Two slotted uprights rise from a lobby robot's deck, and a sideways push of 50 N at the head, 1,012 above it, tries to lean them over together. One piece should brace them low down and carry the navigation computer, 380 g, 96 wide, 110 high and 34 deep, with M3 threads 72 × 90 apart in its back. From the robot's axis and the deck's top, the uprights' centres are at x ±60, they are 20 wide, and their rear faces lie at y −20; M4 nuts slide in their slots. The deck has M4 threads at x ±40, y −39. Circuit boards leave the deck free from y −60 to −10. A bundle of leads must pass forward between the uprights just above the deck. We need 2,000 a year.

A flat sheet screwed across both uprights resists leaning much better than they do alone, and gives the computer its wall. I laser-cut it from 2.5 mm aluminium and bend it once.

The upright part is 144 mm wide, 2 mm more than the masts' outer faces on each side, and 204 mm high. It is held to each mast at 31 and 188 mm above the deck: the farther apart the screws, the better they hold the mast square. The foot reaches back to y −50, clear of the boards, and takes two M4 screws into the deck.

An 80 × 40 window with 8 mm corners, centred 38 mm up, lets the leads through. It leaves 32 mm of sheet on each side, where the mast screws sit. Rubber edging for 2.5 mm sheet goes round the window, because the bare cut edge would chafe the leads. Four 3.4 mm holes hold the computer above it.

CAD program (CadQuery, mm):

```python
"""Bridge. It ties the masts to the deck, and carries the computer. Heights (z) count from the floor: the deck's top lies at z = 184."""

import cadquery as cq


def pair(x, *rest):
    return [(x, *rest), (-x, *rest)]


def four(x, y, about=(0, 0)):
    return [(about[0] + i * x, about[1] + k * y) for i, k in ((1, 1), (-1, 1), (-1, -1), (1, -1))]


CLEAR = {3: 3.4, 4: 4.5, 6: 6.6}
DECK_Z = 180
DECK_T = 4
MAST_X = 60
MAST_D = 40
ALU_T = 2.5
BRIDGE_W, BRIDGE_TOP, BRIDGE_FOOT, BRIDGE_NUT_Z, BRIDGE_SCREWS = 144, 388, -50, (215, 372), pair(40, -39)
BRIDGE_WINDOW, BRIDGE_WINDOW_Z = (80, 40, 8), 222
NAV_Z = 305
NAV_SCREWS = four(36, 45, about=(0, NAV_Z))
DECK_TOP = DECK_Z + DECK_T


def rear(y, x=0, z=0):
    """A workplane at y that looks back; its sketch has x to the right and y up."""
    return cq.Workplane("XZ", origin=(x, y, z))


y = -MAST_D / 2
bend = 2 * ALU_T  # the outside radius; the inside one is ALU_T

bridge = (
    cq.Workplane("YZ")
    .moveTo(BRIDGE_FOOT, DECK_TOP)
    .lineTo(y - bend, DECK_TOP)
    .tangentArcPoint((y, DECK_TOP + bend), relative=False)
    .lineTo(y, BRIDGE_TOP)
    .lineTo(y - ALU_T, BRIDGE_TOP)
    .lineTo(y - ALU_T, DECK_TOP + bend)
    .tangentArcPoint((y - bend, DECK_TOP + ALU_T), relative=False)
    .lineTo(BRIDGE_FOOT, DECK_TOP + ALU_T)
    .close()
    .extrude(BRIDGE_W / 2, both=True)
)

deck_holes = (
    cq.Workplane("XY", origin=(0, 0, DECK_TOP))
    .pushPoints(BRIDGE_SCREWS)
    .circle(CLEAR[4] / 2)
    .extrude(ALU_T)
)
mast_holes = (
    rear(y)
    .pushPoints([(x, z) for x in (MAST_X, -MAST_X) for z in BRIDGE_NUT_Z])
    .circle(CLEAR[4] / 2)
    .extrude(ALU_T)
)
nav_holes = rear(y).pushPoints(NAV_SCREWS).circle(CLEAR[3] / 2).extrude(ALU_T)

width, height, radius = BRIDGE_WINDOW
window = rear(y, z=BRIDGE_WINDOW_Z).rect(width, height).extrude(ALU_T).edges("|Y").fillet(radius)

result = bridge.cut(deck_holes).cut(mast_holes).cut(nav_holes).cut(window)
```
